The spray tank of our drone is a hollow polyethylene moulding with a 3 mm wall. On top it has a round boss, 100 mm across with its edge rounded by 4 mm, and an 82 mm hole in the middle. We need the threaded mouth that goes there.

Its cap has an M100 x 4 thread and a skirt 22 mm deep, measured from the cap's ceiling. Under that ceiling lies a flat rubber gasket, 72 mm inside, 99 mm outside and 2 mm thick, which should end up at about 1.7 mm. Users close it by hand, often in gloves, and fill from a can or hose. The joint to the tank must stay tight against farm chemicals and hold no crevice that cannot be rinsed. 800 a year.

To weld to the tank, the neck has to be the same plastic, so it is HDPE. It is turned and threaded from thick tube: that gives a cleaner thread than a hollow moulding could, without a threaded mould to pay back. Spin-welding needs no gasket at the joint; whether the melt also fills the 0.2 mm gap round the pilot has to be checked.

A pilot of 81.6 mm, 3 mm long, centres the ring in the tank's hole while it spins. The bore is 78 mm, wide enough for a can's spout, and leaves an 11 mm wall under the thread's crests to stand the welding.

The boss is flat only out to 92 mm. A foot of the full 100 mm would leave a groove over the rounded edge, 4 mm deep, that narrows to nothing and cannot be rinsed clean. So the lowest 3 mm above the pilot are turned down to 92 mm; that opens the groove to 3 mm at its root, and keeps the full 5 mm width of the weld and a 7 mm wall above it.

The neck is 22 mm high. With the gasket at 1.7 mm, the cap's skirt stops 1.7 mm above the tank, so the gasket always seats first. A narrow bead, 0.6 mm high, runs round the bore; it concentrates the force, so a hand can squeeze the gasket tight.

CAD program (CadQuery, mm):

```python
"""Filler neck."""

import cadquery as cq

TANK_WALL = 3
NECK_D = 100
NECK_H = 42
NECK_STUB = 20
NECK_HOLE = 82
NECK_PLAY, NECK_PILOT, NECK_BEAD = 0.4, 2, 0.6  # a narrow bead round the bore lets a hand squeeze the gasket
FOOT_D, FOOT_H = 92, 3  # the foot keeps to the flat of the tank's boss, so that the groove round it can be rinsed
d = NECK_D
high = NECK_H - NECK_STUB
hole = NECK_HOLE

bore, pilot, rim = hole / 2 - NECK_PILOT, (hole - NECK_PLAY) / 2, high - NECK_BEAD
neck = (  # not moulded with the tank
    cq.Workplane("XZ")
    .polyline([
        (bore, -TANK_WALL), (pilot, -TANK_WALL), (pilot, 0),
        (FOOT_D / 2, 0), (FOOT_D / 2, FOOT_H), (d / 2, FOOT_H),
        (d / 2, rim - 1), (d / 2 - 1, rim),
        (bore + 2 * NECK_BEAD, rim), (bore + NECK_BEAD, high), (bore, high),
    ])
    .close()
    .revolve(360, (0, 0, 0), (0, 1, 0))
)

result = neck
```
